- Closes a mower's side gear case, carries the outer wheel bearings, and keeps feet from the blade between the wheels.
- Datum: the plane in which the case's screw bosses end, midway between the axles; x along, y up, z outward. Soil at y = −81.
- Axles at x = ±84, y = 0: bearings 26 × 8 at z = 0 to 8, lip seals 22 × 7 at z = 10 to 17.
- Case rim, at z = −2 under a gasket: R 26.5 round the axles, R 32 round (±39, 13).
- Screw bosses for 4.2 mm screws: (±112, 17), (±53, −17.5), (−11, 35.5). The last three lie inside the rim's gasket.
- Two 6 mm pins stand 5 proud at (13.8, 8.8) and (−38.6, 13).
- Blade tips reach z = 2.7 at y = −39 to −31. Guard to y = −54 or lower.
- Tyres start at z = 15.5.
- Bearing load 544 N in a hard landing.
- Wet grass; 8,000 a year.

One piece can do all three jobs if it is moulded, and glass-filled polyamide holds the bearings. The plate is 3 mm thick and follows the case's rim. A rib 5 mm high joins the two axles, and two ribs of 4 mm cross it at the pins.

Each bearing has a bore 0.09 mm tight. 544 N on 26 × 8 mm is only 2.6 MPa. A smaller bore outside it takes the lip seal.

The screw holes have play, so the two pins locate the cover, in holes 6.1 mm across. A landing on one wheel loads the nearer pin with 544 × 122.6/52.3 = 1.3 kN. That is about 54 MPa on 3.9 mm of bore, acceptable for a short knock. The three screws inside the gasket get recesses for O-rings.

The guard can't hang straight down, because the blade would hit it. It steps out to z = 9.5, which leaves 6.8 mm to the tips and 3.2 to the tyres, and runs down to about y = −59.

The part in FreeCAD (millimetres):

```python
"""Gear cover."""

import math
import FreeCAD as App
import Part
from FreeCAD import Vector

RIB_DRAFT = 0.75  # degrees
SHUT_DRAFT = 3  # where steel shuts on steel
RIB = 1.8
WALL_FILLET = 1.5
RIB_FILLET = 0.7
BOSS_D = 8.4
CLEAR_D = 4.6
LUG_T = 3  # what a housing screw clamps
PRESS = 0.09  # by which a moulded seat is tighter than its bearing, seal or bush
FOAM_FITTED = 2
ORING_SQUEEZE = 0.78  # what is left of a cord's thickness
AXLE_Z = 81
AXLE_X = 84
PAD_Y = 95
CASE_Y = PAD_Y + FOAM_FITTED
CASE_DEPTH = 25
MODULE = 1.5
PINION_TEETH, IDLER_TEETH, GEAR_TEETH = 18, 35, 28
MOTOR_ANGLE, IDLER_ANGLE = 154, 16  # from the two axles to the pinion and to the far idler
CASE_END_R, CASE_MID, CASE_MID_R = 26.5, (39, 13), 32
COVER_SCREWS = [(-112, 17), (-53, -17.5), (-11, 35.5), (53, -17.5), (112, 17)]
COVER_RIB_H = (5, 4)  # along and across
INNER_COVER_SCREWS, COVER_ORING = COVER_SCREWS[1:-1], (4.5, 1)  # those that stand inside the gasket
BEARING_OD = 26
BEARING_W = 8
LIP_SEAL_OD, LIP_SEAL_W = 22, 7
LIP_SEAL_Z = CASE_DEPTH + BEARING_W + 2
IDLER_PIN_D, IDLER_PIN_L, IDLER_PIN_Z, IDLER_HUB_D = 6, 22, 8, 11.4
APRON_Y, APRON_Z, APRON_T, APRON_HALF = 131.5, 22, 2.8, (80, 50)  # guards the blade between the wheels: inner face, lower edge, half length above and below
FAR = 400


def tan(degrees):
    return math.tan(math.radians(degrees))


def polar(r, degrees, about=(0, 0)):
    return about[0] + r * math.cos(math.radians(degrees)), about[1] + r * math.sin(math.radians(degrees))


def bearing_to(a, b):
    return math.degrees(math.atan2(b[1] - a[1], b[0] - a[0]))


def rod(at, d, z0, z1):
    """A plain cylinder between two heights."""
    return Part.makeCylinder(d / 2, abs(z1 - z0), Vector(at[0], at[1], min(z0, z1)))


def post(at, d, root, tip, draft=RIB_DRAFT):
    """A boss or a cored hole: d across at its tip, and wider toward its root."""
    wide = d / 2 + abs(tip - root) * tan(draft)
    low, high = (wide, d / 2) if root < tip else (d / 2, wide)
    return Part.makeCone(low, high, abs(tip - root), Vector(at[0], at[1], min(root, tip)))


def lead_in(at, d, z, way, size=0.5):
    """Chamfers the mouth at z of a bore that runs on up (1) or down (-1)."""
    return post(at, d, z, z + way * size, 45)


def polygon(points):
    return Part.Face(Part.makePolygon(points + points[:1]))


def drafted(outline, root, tip, draft):
    """The outline (anticlockwise points) at the height root, narrowing up to tip."""
    inset = (tip - root) * tan(draft)
    low = [Vector(x, y, root) for x, y in outline]
    high = []
    for before, at, after in zip(low[-1:] + low[:-1], low, low[1:] + low[:1]):
        a, b = (at - before).normalize(), (after - at).normalize()
        inward = Vector(-a.y - b.y, a.x + b.x, 0) * (inset / (1 + a.dot(b)))
        high.append(at + inward + Vector(0, 0, tip - root))
    faces = [polygon(low[::-1]), polygon(high)]
    for i in range(len(low)):
        j = (i + 1) % len(low)
        faces.append(polygon([low[i], low[j], high[j], high[i]]))
    return Part.Solid(Part.Shell(faces))


def rib(a, b, root, tip, t=RIB):
    way = bearing_to(a, b)
    outline = [polar(t / 2, way - 90, a), polar(t / 2, way - 90, b), polar(t / 2, way + 90, b), polar(t / 2, way + 90, a)]
    return drafted(outline, root, tip, RIB_DRAFT)


def inside_corners(solid, where):
    """The edges along which two faces meet in a sharp inside corner, if their middle lies so."""
    found = []
    for edge in solid.Edges:
        faces = solid.ancestorsOfType(edge, Part.Face)
        if len(faces) != 2:
            continue
        middle = edge.valueAt((edge.FirstParameter + edge.LastParameter) / 2)
        if not where(middle):
            continue
        n1, n2 = [face.normalAt(*face.Surface.parameter(middle)) for face in faces]
        if n1.cross(n2).Length > 0.2 and solid.isInside(middle + (n1 - n2) * 0.01, 1e-6, False):
            found.append(edge)
    return found


def tangent(centre_a, r_a, centre_b, r_b):
    """The ends of the line that touches both circles on its right."""
    way = bearing_to(centre_a, centre_b) + math.degrees(math.acos((r_a - r_b) / math.dist(centre_a, centre_b)))
    return polar(r_a, way, centre_a), polar(r_b, way, centre_b)


def belt(circles):
    """The outline that runs round circles (centre, radius), which are listed clockwise."""
    runs = [tangent(*a, *b) for a, b in zip(circles, circles[1:] + circles[:1])]
    edges = []
    for before, run, (centre, r) in zip(runs[-1:] + runs, runs, circles):
        start, end = bearing_to(centre, before[1]), bearing_to(centre, run[0])
        middle = polar(r, start - (start - end) % 360 / 2, centre)
        edges.append(Part.Arc(Vector(*before[1], 0), Vector(*middle, 0), Vector(*run[0], 0)).toShape())
        edges.append(Part.LineSegment(Vector(*run[0], 0), Vector(*run[1], 0)).toShape())
    return Part.Face(Part.Wire(edges))


def mesh_distance(a, b):
    return MODULE * (a + b) / 2


NEAR_GEAR, FAR_GEAR = (AXLE_X, 0), (-AXLE_X, 0)
PINION_AT = polar(mesh_distance(GEAR_TEETH, PINION_TEETH), MOTOR_ANGLE, NEAR_GEAR)
FAR_IDLER = polar(mesh_distance(GEAR_TEETH, IDLER_TEETH), IDLER_ANGLE, FAR_GEAR)
_a, _b, _c = mesh_distance(IDLER_TEETH, IDLER_TEETH), math.dist(FAR_IDLER, PINION_AT), mesh_distance(IDLER_TEETH, PINION_TEETH)
NEAR_IDLER = polar(_a, bearing_to(FAR_IDLER, PINION_AT) - math.degrees(math.acos((_a**2 + _b**2 - _c**2) / (2 * _a * _b))), FAR_IDLER)


def case_outline(grow):
    x, y = CASE_MID
    return belt([(FAR_GEAR, CASE_END_R + grow), ((-x, y), CASE_MID_R + grow), ((x, y), CASE_MID_R + grow), (NEAR_GEAR, CASE_END_R + grow)])


def nearest_gear(at):
    return (math.copysign(AXLE_X, at[0]), 0)


APRON_TOP, APRON_OUT = -CASE_END_R - 0.3, APRON_Y - CASE_Y - CASE_DEPTH
APRON_KNEE = (APRON_TOP - APRON_OUT * tan(SHUT_DRAFT), APRON_OUT)


def behind_apron(wall):
    """All that lies between the blade and so deep in the gear cover's apron, which steps out past the blade's tips."""
    plan = [(APRON_HALF[0], APRON_TOP + 2 * APRON_T), (APRON_HALF[0], APRON_TOP - APRON_T), (APRON_HALF[1], APRON_Z - AXLE_Z)]
    block = drafted([*[(-x, y) for x, y in plan], *plan[::-1]], 0, APRON_OUT + APRON_T, SHUT_DRAFT)
    profile = [(APRON_TOP + wall, 0), (APRON_KNEE[0] + wall, APRON_OUT + wall), (-FAR, APRON_OUT + wall), (-FAR, 0)]
    body = polygon([Vector(-FAR, y, z) for y, z in profile]).extrude(Vector(2 * FAR, 0, 0))
    knee = Vector(0, APRON_KNEE[0] + wall, APRON_OUT + wall)
    body = body.makeFillet(WALL_FILLET + wall, [e for e in body.Edges if e.CenterOfMass.distanceToPoint(knee) < 0.01])
    return block.common(body)


def make_gear_cover():
    seal_z, pin_z = LIP_SEAL_Z - CASE_DEPTH, IDLER_PIN_Z + IDLER_PIN_L - CASE_DEPTH + 1
    up = Vector(0, 0, LUG_T)
    cover = case_outline(0.3).extrude(up)
    lugs = [belt([(at, BOSS_D / 2 + 1), (nearest_gear(at), BOSS_D / 2 + 1)]).extrude(up) for at in (COVER_SCREWS[0], COVER_SCREWS[-1])]
    cover = cover.fuse(lugs).removeSplitter()
    cover = cover.cut([rod(at, CLEAR_D + 0.4, 0, LUG_T) for at in COVER_SCREWS])
    cover = cover.fuse(behind_apron(APRON_T).cut(behind_apron(0))).removeSplitter().Solids[0]
    cover = cover.makeFillet(WALL_FILLET, inside_corners(cover, lambda at: abs(at.x) < 1)).Solids[0]

    added = [rib((-AXLE_X, 0), (AXLE_X, 0), LUG_T, LUG_T + COVER_RIB_H[0])]
    for at in (NEAR_IDLER, FAR_IDLER):
        added.append(rib((at[0], APRON_TOP + 1), (at[0], 38), LUG_T, LUG_T + COVER_RIB_H[1]))
    for at in (NEAR_GEAR, FAR_GEAR):
        added.append(post(at, BEARING_OD + 5, LUG_T, seal_z + 0.5))
        added.append(post(at, LIP_SEAL_OD + 5, seal_z, seal_z + LIP_SEAL_W + 0.3))
    for at in (NEAR_IDLER, FAR_IDLER):  # the idlers' pins dowel the cover to the case
        added.append(post(at, IDLER_HUB_D, LUG_T, pin_z + 2.5))
    for body in added:
        cover = cover.fuse(body).removeSplitter()
    cover = cover.Solids[0]
    cover = cover.makeFillet(RIB_FILLET, inside_corners(cover, lambda at: at.z > LUG_T - 0.1 and (abs(at.x) < APRON_HALF[0] - 2 or at.y > APRON_TOP + 2 * APRON_T)))

    removed = []
    for at in INNER_COVER_SCREWS:  # recesses for their O-rings
        removed.append(rod(at, COVER_ORING[0] + 2.4 * COVER_ORING[1], 0, ORING_SQUEEZE * COVER_ORING[1]))
    for at in (NEAR_GEAR, FAR_GEAR):
        removed.append(rod(at, BEARING_OD - PRESS, 0, BEARING_W))
        removed.append(post(at, LIP_SEAL_OD - 3, 0, seal_z, 3))
        removed.append(rod(at, LIP_SEAL_OD - PRESS, seal_z, seal_z + LIP_SEAL_W + 0.3))
        removed.append(lead_in(at, BEARING_OD - PRESS, 0, 1))
        removed.append(lead_in(at, LIP_SEAL_OD - PRESS, seal_z + LIP_SEAL_W + 0.3, -1))
    for at in (NEAR_IDLER, FAR_IDLER):
        removed.append(rod(at, IDLER_PIN_D + 0.1, 0, pin_z))
        removed.append(lead_in(at, IDLER_PIN_D + 0.1, 0, 1))
    for body in removed:
        cover = cover.cut(body)
    return cover.removeSplitter()


result = make_gear_cover()
Part.show(result)
```
